Between the two prongs of a robot's forearm there is a round opening, 70 mm across, through which a fitter reaches screws inside. It needs a removable cover.

Measure from the opening's centre, x across the prongs and y along the forearm's height. The milled seat is 86 mm wide and flat to 59 mm above and below the centre. Six M4 threads lie at x ±35 / y ±26 and at x 0 / y ±43. A 1 mm rubber gasket goes under the cover.

The wrist swings in front. At the ends of its swing it leaves 13 mm free as far as 43 mm above and below the centre, closing to 7 mm at 48 mm and no further before 55 mm. The forearm holds air at up to 0.3 bar against solvent vapour, and the cover gets paint mist. 300 a year.

A flat plate does this job, laser-cut from 5052 aluminium and painted against the mist.

Stiffness matters more than strength. The air pushes with only 0.03 × π / 4 × 70² = 115 N, about 19 N a screw. But the gasket must stay squeezed midway between screws that are up to 52 mm apart, so the plate is 5 mm thick.

It is 82 mm wide, 2 mm inside the seat's edge on each side. It is 98 mm high. At its upper and lower ends plate and squeezed gasket stand 5.8 mm off the seat, inside the 7 mm that the wrist leaves there. Corners of 24 mm radius take away metal where no screw needs it. The six holes are 4.5 mm, and at least 5.7 mm of sealing face lies between them and the opening. The low button heads reach 8 mm, and their tops stay within 45 mm of the centre, where about 10 mm is free.

CAD program (CadQuery, mm):

```python
"""Crotch cap."""

import cadquery as cq


def grid(xs, ys):
    return [(x, y) for x in xs for y in ys]


CLEAR = {3: 3.4, 4: 4.5, 5: 5.5, 6: 6.6, 8: 9, 10: 11, 16: 18}
COVER_T = 5
CROTCH_CAP = (82, 98, 24)
CROTCH_SCREWS = (4, grid((-35, 35), (-26, 26)) + grid((0,), (-43, 43)))

w, h, r = CROTCH_CAP
m, spots = CROTCH_SCREWS

result = (
    cq.Workplane("XY")
    .box(w, h, COVER_T, centered=(True, True, False))
    .edges("|Z")
    .fillet(r)
    .faces(">Z")
    .workplane(origin=(0, 0, COVER_T))
    .pushPoints(spots)
    .hole(CLEAR[m])
)
```
